When the robot docks, a spring contact presses on this part and charges the battery with 20 A at up to 54.8 V. There is one part for each pole.

It lies level in a groove of an insulating block, 18.3 mm wide and 4 mm deep. Measure from the groove's floor and the middle of its length. At 58 mm each way, a metal post with a flat 10 mm end comes level with the floor from behind; M5 countersunk screws from the front draw your part onto these posts, which carry the current. The dock's contact may land up to 40 mm off the middle, and slides a little as it arrives, so nothing may stand up in its way.

The robot's cover lies 9 mm in front of the groove's floor, with a window 160 mm wide. Stay behind its face, but in front of the block's. 600 a year.

Copper busbar, 18 x 6 mm, can be used as it comes: it drops into the groove with 0.3 mm of play and needs only sawing to 140 mm, two countersunk holes and tumbling.

The thickness satisfies three things at once. The bar stands 2 mm proud of the block, so the dock touches metal and not plastic. It stays 3 mm behind the cover's face, out of the way of knocks. And under each countersink, which is 2.9 mm deep, some 3 mm of copper remains to be pressed onto the post.

The screw heads end flush. About 105 mm of plain face lies between them, more than the 80 mm that the dock may use.

Current is no difficulty: 20 A through 108 mm² is under 0.2 A/mm². Tumbling takes off the sawn burrs that would scrape the dock's contact.

The model, in build123d:

```python
"""Contact bar."""

from build123d import *

CONTACT_L = 140
CONTACT_W = 18
CONTACT_T = 6
CONTACT_BOLT = 58
LOOSE = {3: 3.4, 4: 4.5, 5: 5.5, 6: 6.6, 8: 9, 10: 11, 16: 17}
SUNK_HEAD = 2.24  # times the thread
UP = (0, 0, 1)
RIGHT = (1, 0, 0)
REAR = (0, 1, 0)
SIDES = (-1, 1)  # left then right, or front then rear
STANDING = (Align.CENTER, Align.CENTER, Align.MIN)


def at(x=0, y=0, z=0, way=UP, across=None):
    """A place whose z points along way, and its x along across."""
    return Plane((x, y, z), across or (REAR if way[0] else RIGHT), way).location


def pair(x, y=0, z=0, way=UP):
    return [at(i * x, y, z, way) for i in SIDES]


CONTACT_BOLTS = pair(CONTACT_BOLT, 0, CONTACT_T)


def countersinks(places, thread, depth):
    """For ISO 10642 heads, flush."""
    with Locations(*places):
        CounterSinkHole(LOOSE[thread] / 2, SUNK_HEAD * thread / 2, depth, 90)


with BuildPart() as bar:
    Box(CONTACT_L, CONTACT_W, CONTACT_T, align=STANDING)
    countersinks(CONTACT_BOLTS, 5, CONTACT_T)

result = bar.part
```
